The front of a field robot's body is a rounded nose that shades the crop cameras. This part is its middle skin. Datum: x back from the foremost point, y from the centreline, z up from the ground, in mm.
- Two curved tubes at y ±645 carry it. Their outer faces have a radius of 375.5 about x 380, z 970, with M5 threads at 37°, 65° and 83° above the horizontal.
- A cross bar's front face is at x 4.5, with M5 threads at y ±508, z 857.
- The roof skin meets it at x 395 with a 1 mm gap.
- Plastic corner covers, 3 mm thick, lap over its sides. Their inner edges pass (y, z) 370, 767; 490, 868; 585, 1015; 630, 1200.
- Each cover needs one M5 fixing at y ±606, 9° up, where no tube lies behind.
- In the middle, give shade down to z 760 or lower.
- Rain, sun and a leaning hand. 20 a year.

The surface curves one way only, so a flat blank can be laser cut with all its holes and then rolled; no forming tool is needed. I use 1.52 mm 5052-H32, which rolls easily and stands rain once painted. The inside radius is 375.5 mm, so the sheet lies on the tubes.

The panel is 1,336 mm wide, which leaves 20 mm of metal outside the rib screws' holes. Its rear edge stops at x 394.5, half the seam's gap.

The lower edge hangs to z 737 in the middle. From there it sweeps up through y 372, z 765 to y 668, z 955. That keeps it under the corner covers all the way, so no raw edge shows beside them.

Eight 6 mm holes pass the M5 screws into ribs and bar. The two cheek holes are 6.4 mm, for clinch nuts, because there is no tube to hold a thread. The edges are brushed before painting.

CAD program (OpenSCAD, mm):

```openscad
// Nose panel.

$fn = 96;

SHEET = 1.52;
PLATE_T = 9.53;
ROOF = 1350;
SKIRT = 765;
HALF = 790;
NOSE_R = 380;
SHOULDER_R = 120;
SHELL_T = 3;
NOSE_Z = ROOF - NOSE_R;
CHIN_HALF = 372;
CHIN = 737;
PANEL_HALF = HALF - SHOULDER_R - 2;
SKIN = SHELL_T + SHEET;
NOSE_SCREW_ANGLES = [37, 65, 83];
CHEEK_SCREW = [9, 606];  // angle, y
CHIN_SCREW_Y = 508;
FRONT_TOP = 721;
HEAD_GAP = 12;
HEAD_FACE = HEAD_GAP + PLATE_T;
BEAM_H = 88.9;
RAIL = 50.8;
RAIL_Z = FRONT_TOP + HEAD_FACE + BEAM_H + RAIL / 2;
RIB_Y = 645;
SEAM = 395;
SEAM_GAP = 1;
ARC_STEPS = 180;
CURVE_STEPS = 48;
eps = 0.1;

// Quarter arc about the nose's centre, in (x, z), from angle a to angle b.
function nose_arc(r, a, b) = [
    for (k = [0:ARC_STEPS])
        let (t = a + (b - a) * k / ARC_STEPS)
        [NOSE_R + r * cos(t), NOSE_Z + r * sin(t)]
];

// Point at u = 0..1 on a cubic from p to q, with end derivatives v and w.
function cubic(p, q, v, w, u) =
    p * (2 * pow(u, 3) - 3 * pow(u, 2) + 1) + v * (pow(u, 3) - 2 * pow(u, 2) + u)
    + q * (3 * pow(u, 2) - 2 * pow(u, 3)) + w * (pow(u, 3) - pow(u, 2));

// A fair curve through four points, with its direction at both ends.
function fair(p, tangents) =
    let (
        h = [for (i = [0:2]) norm(p[i + 1] - p[i])],
        d = [for (i = [0:2]) (p[i + 1] - p[i]) / h[i]],
        first = tangents[0] / norm(tangents[0]),
        last = tangents[1] / norm(tangents[1]),
        // equal curvature on both sides of each inner point
        a = 2 * (h[0] + h[1]),
        b = 2 * (h[1] + h[2]),
        r = 3 * (h[1] * d[0] + h[0] * d[1]) - h[1] * first,
        s = 3 * (h[2] * d[1] + h[1] * d[2]) - h[1] * last,
        det = a * b - h[0] * h[2],
        m = [first, (b * r - h[0] * s) / det, (a * s - h[2] * r) / det, last]
    )
    concat(
        [for (i = [0:2], k = [0:CURVE_STEPS - 1])
            cubic(p[i], p[i + 1], h[i] * m[i], h[i] * m[i + 1], k / CURVE_STEPS)],
        [p[3]]
    );

module bent_sheet() {
    rotate([90, 0, 0])
        linear_extrude(2 * PANEL_HALF, center = true)
            polygon(concat(
                [[SEAM - SEAM_GAP / 2, ROOF - SHELL_T]],
                nose_arc(NOSE_R - SHELL_T, 90, 180),
                [[SHELL_T, CHIN], [SKIN, CHIN]],
                nose_arc(NOSE_R - SKIN, 180, 90),
                [[SEAM - SEAM_GAP / 2, ROOF - SKIN]]
            ));
}

// What is cut away below one side of the chin.
module chin_cut() {
    edge = fair(
        [[200, CHIN], [CHIN_HALF, SKIRT], [530, 842], [PANEL_HALF, NOSE_Z - 15]],
        [[1, 0], [1, 1]]
    );
    rotate([90, 0, 90])
        linear_extrude(10)
            polygon(concat(edge, [[HALF, NOSE_Z - 15], [HALF, CHIN - 5], [200, CHIN - 5]]));
}

// A hole square to the nose, so many degrees up from its front.
module nose_hole(angle, y, d) {
    translate([NOSE_R, y, NOSE_Z])
        rotate([0, angle - 90, 0])
            translate([0, 0, NOSE_R - 10])
                cylinder(d = d, h = 10);
}

difference() {
    bent_sheet();

    // the hanging chin
    for (side = [0, 1])
        mirror([0, side, 0])
            chin_cut();

    for (s = [-1, 1]) {
        translate([SHELL_T - eps, s * CHIN_SCREW_Y, RAIL_Z])
            rotate([0, 90, 0])
                cylinder(d = 6, h = SHEET + 2 * eps);
        nose_hole(CHEEK_SCREW[0], s * CHEEK_SCREW[1], 6.4);  // M5 clinch nuts
        for (angle = NOSE_SCREW_ANGLES)
            nose_hole(angle, s * RIB_Y, 6);
    }
}
```
